- Carries the pinion's hub under a rotary table and sets backlash by sliding. Datum: input axis, underside z = 0; table axis at y = -45.5 mm.
- Housing: face at z 19, with a guide pocket 30 mm wide, 6 deep, from y -15.3 to 17.2. M4 threads at (±23, 21) and (±24.4, -10.4). Grease must stay in.
- Gear's underside at z 25.
- Two bearings, 42 mm outside, together 24 mm high (0.5 less at worst), upper face at z 16.
- Above them: nut 26 mm wide, 4 high; seal 18 x 24 x 3 at z 20.5; 18 mm hub nose.
- Motor adapter below: 45 mm bore. It presses the lower bearing through a shim and needs, on a 53 mm circle, four M4 fixings at 62°, 118°, 242° and 298° and a 3 mm dowel at 20°.
- Peak pinion force: 1,055 N along x, 404 N along y.
- 1,200 a year; low mass.

Sliding along y must not let the pinion stray along x. A tongue, 29.95 mm wide and 30 long, therefore runs in the housing's pocket with 0.05 mm of play and guides the plate. It is 5.5 mm high and stays 0.5 mm under the gear. The screw holes are 4.8 mm, so the plate can shift before its M4 screws lock it. At 3 N m each, these hold 2,250 N by friction, against 1,130 N from both pinion forces together.

I mill it from 6061-T6, which is light and needs no tool of its own. One bore of 41.99 mm takes both bearings with a light press, up to a 3 mm lip. Beyond it come a 27 mm room for the nut and the 24 mm seal seat.

Below, a 44.98 mm spigot centres the adapter. It is 7 mm long, so the lower bearing stands 1 mm proud, or 0.5 with the narrowest pair, and the shim always reaches it. An O-ring groove round the tongue seals the upper face.

The part in FreeCAD (millimetres):

```python
"""Bearing plate. Carries the input hub, and slides on the housing to set the backlash. Origin on the input axis, in its underside."""

import FreeCAD as App
import Part
from FreeCAD import Vector
from math import cos, radians, sin, tan

EDGE = 0.4  # chamfer on outside edges
SLIP = 0.02  # play of a pilot, taken off the shaft
SINK = 0.3  # chamfer at the mouth of a tapped or reamed hole
POINT = 118  # drill point
TAP_DRILL = {3: 2.5, 4: 3.3}
TAP_ROOM = 2  # drilled beyond a blind thread
HEAD_BORE = {3: 6, 4: 7.5}
DOWEL = 3
DOWEL_DEPTH = 5
TIGHT = 0.02  # a dowel is pressed into one of its holes
DOWEL_TIGHT = DOWEL - TIGHT
CORD, GROOVE_W, GROOVE_DEEP = 1.5, 2, 1.15  # O-rings and their grooves
STACK_W, STACK_R = 58, 3  # extension, bearing plate and adapter
PLATE_L = 54
PLATE_TAP = 9.5
REAR_SCREWS = [(side * 23, 21) for side in (-1, 1)]  # from the input axis
STACK_PCD, FRONT_SCREW_ANGLES = 53, (203, 337)  # round the input axis; the adapter's screws and dowel share this circle
ADAPTER_SCREW_ANGLES = (62, 118, 242, 298)
ADAPTER_PIN_ANGLE = 20
PLATE_H = 19
SPIGOT_D, SPIGOT_H = 45, 7  # the narrowest pair of bearings still stands proud of it
TONGUE, TONGUE_R, TONGUE_H, TONGUE_PLAY = 30, 11, 5.5, 0.05
LIP_H, LIP_RELIEF_D, LIP_RELIEF_H = 3, 37, 0.5
NUT_ROOM_D, NUT_ROOM_H, NECK_BORE = 27, 4.5, 21
INPUT_SEAL_D, INPUT_SEAL_H = 24, 3
PLATE_RING_D = 40  # O-ring
PLATE_CLEAR, PLATE_HEAD_DEPTH = 4.8, 7
BALL_D = 42
BALL_SEAT_D = BALL_D - 0.01  # M6


def circle_points(d, angles):
    return [(d / 2 * cos(radians(a)), d / 2 * sin(radians(a))) for a in angles]


FRONT_SCREWS = circle_points(STACK_PCD, FRONT_SCREW_ANGLES)
ADAPTER_SCREWS = circle_points(STACK_PCD, ADAPTER_SCREW_ANGLES)
ADAPTER_PIN = circle_points(STACK_PCD, [ADAPTER_PIN_ANGLE])[0]


def rounded_block(width, length, height, radius, z=0):
    """Block centred on the Z axis, standing on height z, with its upright edges rounded."""
    block = Part.makeBox(width, length, height, Vector(-width / 2, -length / 2, z))
    upright = [e for e in block.Edges if abs(e.CenterOfMass.z - z - height / 2) < 0.001]
    return block.makeFillet(radius, upright)


def turned(outline):
    """Solid of revolution round the Z axis, from (radius, z) points."""
    points = [Vector(r, 0, z) for r, z in outline]
    face = Part.Face(Part.makePolygon(points + points[:1]))
    return face.revolve(Vector(0, 0, 0), Vector(0, 0, 1), 360)


def hole_form(d, depth, mouth=0.0, drill=None, beyond=0.0):
    """What a hole takes away, up from z = 0: chamfered mouth, full size to depth, then the drill's own size and point."""
    outline = [(0, 0), (d / 2 + mouth, 0), *([(d / 2, mouth)] if mouth else []), (d / 2, depth)]
    if drill:
        end = depth + beyond
        outline += [*([(drill / 2, depth), (drill / 2, end)] if beyond else []), (0, end + drill / 2 / tan(radians(POINT / 2)))]
    else:
        outline.append((0, depth))
    return turned(outline)


def tapped(size, depth):
    return hole_form(size, depth, SINK, TAP_DRILL[size], TAP_ROOM)


def reamed(d, depth, mouth=SINK):
    return hole_form(d, depth, mouth, round(d - 0.2, 1), 1)


spigot, bore, lip = (SPIGOT_D - SLIP) / 2, BALL_SEAT_D / 2, PLATE_H - LIP_H
room, seal, top = lip + NUT_ROOM_H, INPUT_SEAL_D / 2, PLATE_H + TONGUE_H

plate = rounded_block(STACK_W, PLATE_L, PLATE_H, STACK_R)
plate = plate.makeChamfer(EDGE, [e for e in plate.Edges if abs(e.CenterOfMass.z - PLATE_H / 2) > 1])

tongue = rounded_block(TONGUE - TONGUE_PLAY, TONGUE, TONGUE_H, TONGUE_R, PLATE_H)
tongue = tongue.makeChamfer(EDGE, [e for e in tongue.Edges if e.CenterOfMass.z > top - 0.001])

pilot = Part.makeCylinder(spigot, SPIGOT_H, Vector(0, 0, -SPIGOT_H))
pilot = pilot.makeChamfer(EDGE, [e for e in pilot.Edges if e.CenterOfMass.z < 0.001 - SPIGOT_H])

plate = plate.fuse(tongue).fuse(pilot).removeSplitter()

# Bearing bore with its lip, room for the lock nut, the seal's seat, and the O-ring's groove
plate = plate.cut(turned([
    (0, -SPIGOT_H), (bore + EDGE, -SPIGOT_H), (bore, EDGE - SPIGOT_H), (bore, lip), (LIP_RELIEF_D / 2, lip),
    (LIP_RELIEF_D / 2, lip + LIP_RELIEF_H), (NUT_ROOM_D / 2, lip + LIP_RELIEF_H), (NUT_ROOM_D / 2, room), (seal + SINK, room),
    (seal, room + SINK), (seal, room + INPUT_SEAL_H), (NECK_BORE / 2, room + INPUT_SEAL_H), (NECK_BORE / 2, top), (0, top)]))
groove = (PLATE_RING_D + CORD) / 2
inner, outer = groove - GROOVE_W / 2, groove + GROOVE_W / 2
plate = plate.cut(turned([(inner, PLATE_H - GROOVE_DEEP), (outer, PLATE_H - GROOVE_DEEP), (outer, PLATE_H), (inner, PLATE_H)]))

for form, points in (
    (hole_form(HEAD_BORE[4], PLATE_HEAD_DEPTH), REAR_SCREWS + FRONT_SCREWS),
    (hole_form(PLATE_CLEAR, PLATE_H), REAR_SCREWS + FRONT_SCREWS),
    (tapped(4, PLATE_TAP), ADAPTER_SCREWS),
    (reamed(DOWEL_TIGHT, DOWEL_DEPTH), [ADAPTER_PIN]),
):
    for x, y in points:
        plate = plate.cut(form.translated(Vector(x, y, 0)))

result = plate.removeSplitter()
Part.show(result)
```
